- Presses a silicone tube onto a pump's rollers; lifts off upward by hand. 3,000 a year.
- Datum, mm: shaft axis (x, y); z forward from the mounting face.
- Rollers: three, Ø12, on radius 15.5, z 20 to 42.
- Tube wall 1.6. Loaded gap: 0.8 of two walls; play and give add 0.3.
- Clamps press the tube up against this part at y 0, beyond x ±36.8.
- Base: face z 19; groove 18 wide, 4 deep, above y 28; horns with outer faces x ±42.8, 4.5 high; pins Ø6 at (±27, 29.5), 6 high.
- Front housing from z 43: gable from (±44.5, −1) to the middle at y 26, rounded.
- Levers 11.8 thick, heel radius 19.5, swing 120° on Ø4 × 22 pins at (±27, 36).
- Rear plate 1.5 thick, 3 mm tapping screws at (±5.3, 34).
- Label, sunk in the front: 0.25 thick, 7 wide, curved on radius 21.5 about (0, 29) over 116°, with round ends.
- Load: 100 N upward. Wiped with ethanol.

The gap decides this part. Under load it should be 0.8 × 3.2 = 2.6, so I build in 2.3, and the track's radius is 15.5 + 6 + 2.3 = 23.8. It wraps 120°, the spacing of three rollers, then curves outward to the flat jaws at y 0.

The block is moulded in PPSU, which stands ethanol while pressed pins stress it. A moulded track would need draft: 0.6° over its 23.4 width would change the gap by 0.25. So the track is milled parallel afterwards.

The levers lie in pockets open at the rear. Their heels swing close behind the track and leave a wall of only 1.3 there. The pivot holes are reamed to 3.96 for a press fit.

Two ribs run in the base's groove with 0.2 of play a side. Notches at the rear pass the base's pins and horns. The front steps over the gable with a 0.6 gap, and three hollows in the crown give the fingers a hold.

The model, in CadQuery:

```python
"""Compression block."""

from math import cos, radians, sin, tan
import cadquery as cq


def polar(r, angle):
    return cq.Vector(r * cos(radians(angle)), r * sin(radians(angle)))


def pair(x, y):
    return [(x, y), (-x, y)]


DRAFT = 1
FINE_DRAFT = 0.6
HEAD_WALL, PLAY = 2.5, 0.3
HALF = 45.5
BOTTOM = -32
CROWN = 71
CORNER_R = 18
BASE_D = 19
SUPPORT_D = 43
SUPPORT_HALF, EAVE, APEX, APEX_R, ROOF_GAP = 44.5, -1, 26, 20, 0.6
POCKET_D, SILL_ANGLE, BEVEL_D, BLOCK_D, ARCH_Y, SWELL = 33, -13, 40.5, 46.5, 29, 1.5
HOLLOWS = [(44.5 * cos(radians(a)), ARCH_Y + 44.5 * sin(radians(a))) for a in (68, 90, 112)]
ARC_LABEL_R = 21.5
ARC_LABEL_SPAN = 116
LABEL = (28, 7)
LABEL_T = 0.25
GUIDE_X = 8
GUIDE_DEPTH = 4
GUIDE_PLAY = 0.2
RIB = 1.6
HORN = (15, 4.5)
ROLLER_D = 12
ORBIT = 15.5
WRAP = 120
NIP = 2.3  # unloaded; play and give under the tube open it to 0.8 of two walls
TRACK_R = ORBIT + ROLLER_D / 2 + NIP
LEAD_OUT = polar(2 * TRACK_R, 90 - WRAP / 2)  # centre of the curve that leads the tube off the track
JAW_Y = LEAD_OUT.y - TRACK_R
PIN_HOLE = 3.96
PIVOT_L = 22
PIVOT = cq.Vector(27, 36)
HUB_R = 19.5
BACK_R = 36
BACK_ANGLE = 190
NECK_ANGLE = 49
SWING = 120
BLOCK_Z = BASE_D + PLAY
YOKE_Y = (8, 43)
YOKE_T = 1.5
YOKE_SCREWS = pair(5.3, 34)
CATCH_D = 6
CATCH_OUT = 6
CATCH_R = 6.5
CATCH = PIVOT - cq.Vector(0, CATCH_R)
REST = PIVOT + polar(BACK_R - HUB_R, BACK_ANGLE - SWING) + polar(BACK_R, NECK_ANGLE - 2.5 - SWING)  # where the open lever lies on its pocket's sill


def lofted(*levels):
    wires = [wire.moved(cq.Location((0, 0, z))) for z, wire in levels]
    return cq.Workplane(obj=cq.Solid.makeLoft(wires, True))


def slab(shape, z0, z1, taper=0, grow=0):
    """The outline shape(grow) extruded from z0 to z1, narrowing on the way by the taper."""
    if not taper:
        wire = shape(grow).moved(cq.Location((0, 0, z0)))
        return cq.Workplane(obj=cq.Solid.extrudeLinear(wire, [], cq.Vector(0, 0, z1 - z0)))
    lean = abs(z1 - z0) * tan(radians(taper))
    return lofted((z0, shape(grow)), (z1, shape(grow - lean)))


def posts(d, z0, z1, at, taper):
    r = d / 2 - abs(z1 - z0) * tan(radians(taper))
    return cq.Workplane().newObject(
        [cq.Solid.makeCone(d / 2, r, z1 - z0, cq.Vector(x, y, z0)) for x, y in at]
    )


def bars(x0, x1, y0, y1, z0, z1, taper):
    """A bar on each side, narrowing from z0 to z1 by the taper."""
    lean = 2 * abs(z1 - z0) * tan(radians(taper))
    return (
        cq.Workplane("XY", origin=((x0 + x1) / 2, (y0 + y1) / 2, z0))
        .rect(x1 - x0, y1 - y0)
        .workplane(offset=z1 - z0)
        .rect(x1 - x0 - lean, y1 - y0 - lean)
        .loft(ruled=True)
        .mirror("YZ", union=True)
    )


def turned(x, y, *profile):
    """A profile of points (radius, z), revolved about the axis along z through (x, y)."""
    return (
        cq.Workplane("XZ", origin=(x, y, 0))
        .polyline(profile)
        .close()
        .revolve(360, (0, 0, 0), (0, 1, 0))
    )


def outline(*corners, grow=0):
    """A polygon, anticlockwise, of corners (x, y) or (x, y, radius); its right half is given. Its sides move out by grow."""
    corners = [*corners, *((-c[0], *c[1:]) for c in reversed(corners) if c[0])]
    points = [cq.Vector(c[0], c[1]) for c in corners]
    sides = [(b - a).normalized() for a, b in zip(points, points[1:] + points[:1])]
    normals = [cq.Vector(s.y, -s.x) for s in sides]
    points = [
        p + (m + n) * (grow / (1 + m.dot(n)))
        for p, m, n in zip(points, normals[-1:] + normals[:-1], normals)
    ]
    wire = cq.Wire.makePolygon(points, close=True)
    for point, corner in zip(points, corners):
        if len(corner) == 3:
            vertex = min(wire.Vertices(), key=lambda v: (v.Center() - point).Length)
            wire = wire.fillet2D(corner[2] + grow, [vertex])
    return wire


def support_outline(grow=0):
    return outline((SUPPORT_HALF, BOTTOM, CORNER_R), (SUPPORT_HALF, EAVE), (0, APEX, APEX_R), grow=grow)


def track_outline(grow=0):
    """All that lies under the track and its two lead-outs."""
    end, jaw = polar(TRACK_R + grow, 90 - WRAP / 2), JAW_Y + grow
    middle = LEAD_OUT + polar(TRACK_R - grow, 270 - WRAP / 4)
    return (
        cq.Workplane()
        .moveTo(end.x, end.y)
        .threePointArc((middle.x, middle.y), (LEAD_OUT.x, jaw))
        .lineTo(60, jaw)
        .lineTo(60, -20)
        .lineTo(-60, -20)
        .lineTo(-60, jaw)
        .lineTo(-LEAD_OUT.x, jaw)
        .threePointArc((-middle.x, middle.y), (-end.x, end.y))
        .threePointArc((0, TRACK_R + grow), (end.x, end.y))
        .close()
        .val()
    )


def grip_outline(grow=0):
    """The crown, with three hollows for the fingers"""
    sketch = (
        cq.Sketch()
        .push([(0, ARCH_Y)])
        .circle(CROWN - ARCH_Y + grow)
        .reset()
        .push(HOLLOWS)
        .circle(7 - grow, mode="s")
        .reset()
        .face(outline((12, 42), (29.5, 75), grow=grow), mode="i")
        .reset()
        .vertices("not <Y")
        .fillet(1.2 + grow)
        .reset()
    )
    return sketch.faces().val().outerWire()


def block_body(inset):
    rear, bevel, front = BLOCK_Z, BEVEL_D - inset / 3, BLOCK_D - inset

    def shoulders(half, y):
        return outline((half - inset, -10), (half - inset, y - inset), (0, y + 14 - inset * 1.3))

    if inset:  # the hollows meet in sharp edges
        body = (
            slab(lambda grow: outline((12 - inset, 42), (29.5 - inset, 75), grow=grow), rear, front, DRAFT)
            .intersect(posts(2 * (CROWN - ARCH_Y - inset), rear, front, [(0, ARCH_Y)], DRAFT))
            .cut(posts(2 * (7 + inset), rear, front, HOLLOWS, -DRAFT))
        )
    else:
        body = slab(grip_outline, rear, front, DRAFT)
    slope = cq.Plane(origin=(0, 58.5, front), xDir=(1, 0, 0), normal=(0, sin(radians(15)), cos(radians(15))))
    body = body.cut(cq.Workplane(slope).box(200, 200, 50, centered=(True, True, False)))
    # the arch
    body = body.union(
        turned(
            0, ARCH_Y,
            (0, rear), (35.3 - inset, rear), (35 - inset, POCKET_D),
            (32.5 - inset, bevel), (29 - inset * 0.6, front), (0, front),
        )
    )
    body = body.union(
        lofted(
            (rear, shoulders(HALF, 36.5)),
            (bevel, shoulders(HALF - 0.4, 34)),
            (front, shoulders(41 + inset / 2, 31 + inset / 2)),
        )
    )
    body = body.union(
        slab(lambda grow: outline((22, 5), (15, 45, 17), grow=grow), front, front + SWELL, 30, -inset)
    )
    # the track is milled parallel to the rollers
    body = body.cut(
        slab(track_outline, rear, BLOCK_D if inset else SUPPORT_D - PLAY, -FINE_DRAFT if inset else 0, inset)
    )
    return body.cut(slab(support_outline, SUPPORT_D - PLAY - inset, BLOCK_D + 3, -DRAFT, ROOF_GAP + inset))


def lever_pockets():
    # the lever's heel swings through a shallow hollow in the track's back
    heel = posts(2 * (HUB_R + 2 * GUIDE_PLAY), BASE_D, POCKET_D, [(PIVOT.x, PIVOT.y)], FINE_DRAFT).intersect(
        bars(GUIDE_X + RIB, PIVOT.x, 0, PIVOT.y, BASE_D, POCKET_D, FINE_DRAFT)
    )
    sill = [REST - polar(4, SILL_ANGLE), REST + polar(16, SILL_ANGLE)]
    pocket = (
        cq.Workplane("XY", origin=(0, 0, BASE_D))
        .polyline([*((p.x, p.y) for p in sill), (60, 75), (29.5, 75), (12, 42)])
        .close()
        .extrude(POCKET_D - BASE_D, taper=FINE_DRAFT)
    )
    return pocket.union(heel).mirror("YZ", union=True)


def arc_label(grow=0):
    r, w = ARC_LABEL_R, LABEL[1] / 2 + grow
    a0, a1 = 90 - ARC_LABEL_SPAN / 2, 90 + ARC_LABEL_SPAN / 2
    start = polar(r + w, a0)
    return (
        cq.Workplane("XY", origin=(0, ARCH_Y, BLOCK_D - LABEL_T))
        .moveTo(start.x, start.y)
        .threePointArc((0, r + w), polar(r + w, a1))
        .threePointArc(polar(r, a1) + polar(w, a1 + 90), polar(r - w, a1))
        .threePointArc((0, r - w), polar(r - w, a0))
        .threePointArc(polar(r, a0) + polar(w, a0 - 90), start)
        .close()
        .extrude(LABEL_T + 0.1)
    )


room = block_body(HEAD_WALL)
# Ribs behind the track, and bosses for the pivot pins and the yoke
room = (
    room.cut(bars(GUIDE_X - RIB / 2, GUIDE_X + RIB / 2, 15, 75, BLOCK_Z, BLOCK_D, -FINE_DRAFT))
    .cut(posts(6.4, BLOCK_Z, BLOCK_D, YOKE_SCREWS, -FINE_DRAFT))
    .cut(posts(8.4, POCKET_D, BLOCK_D, pair(PIVOT.x, PIVOT.y), -DRAFT))
)
for rib in (
    (PIVOT.x - RIB / 2, PIVOT.x + RIB / 2, 0, PIVOT.y),
    (GUIDE_X, PIVOT.x, PIVOT.y - RIB / 2, PIVOT.y + RIB / 2),
    (PIVOT.x, PIVOT.x + 6, PIVOT.y - 1, PIVOT.y + 3),
):
    room = room.cut(bars(*rib, POCKET_D + 0.5, BLOCK_D, -FINE_DRAFT))

block = block_body(0).cut(room).cut(lever_pockets())

# Notches in the track's rear edge, behind the tube, that pass the catch pins and the horns
wall = HALF - HEAD_WALL
catch_half = (CATCH_D + 1) / 2
block = block.cut(
    bars(CATCH.x - catch_half, CATCH.x + catch_half, -4, 14, BLOCK_Z, BLOCK_Z + CATCH_OUT, FINE_DRAFT)
).cut(bars(wall - HEAD_WALL - 1, wall, -1, 4, BLOCK_Z, BLOCK_Z + HORN[1], DRAFT))

# The yoke's seat, and the ribs that run in the base's groove
seat = (
    cq.Workplane("XY", origin=(0, (YOKE_Y[1] + PLAY) / 2, BLOCK_Z))
    .rect(2 * (GUIDE_X + RIB), YOKE_Y[1] + PLAY)
    .extrude(YOKE_T)
    .cut(slab(track_outline, BLOCK_Z, BLOCK_Z + YOKE_T, grow=HEAD_WALL))
)
block = block.cut(seat).cut(posts(2.6, BLOCK_Z, BLOCK_D - 3, YOKE_SCREWS, FINE_DRAFT))
block = block.union(
    bars(
        GUIDE_X - RIB / 2, GUIDE_X + RIB / 2, YOKE_Y[1] + PLAY, CROWN - 7,
        BLOCK_Z, BASE_D - GUIDE_DEPTH + 0.1, FINE_DRAFT,
    )
)

# A reamed hole on each side, with the drill's point
floor = BLOCK_Z + PIVOT_L
pin_seats = turned(
    PIVOT.x, PIVOT.y,
    (0, POCKET_D), (PIN_HOLE / 2, POCKET_D), (PIN_HOLE / 2, floor), (0, floor + 0.3 * PIN_HOLE),
).mirror("YZ", union=True)
block = block.cut(pin_seats).cut(arc_label(0.2))

result = block
```
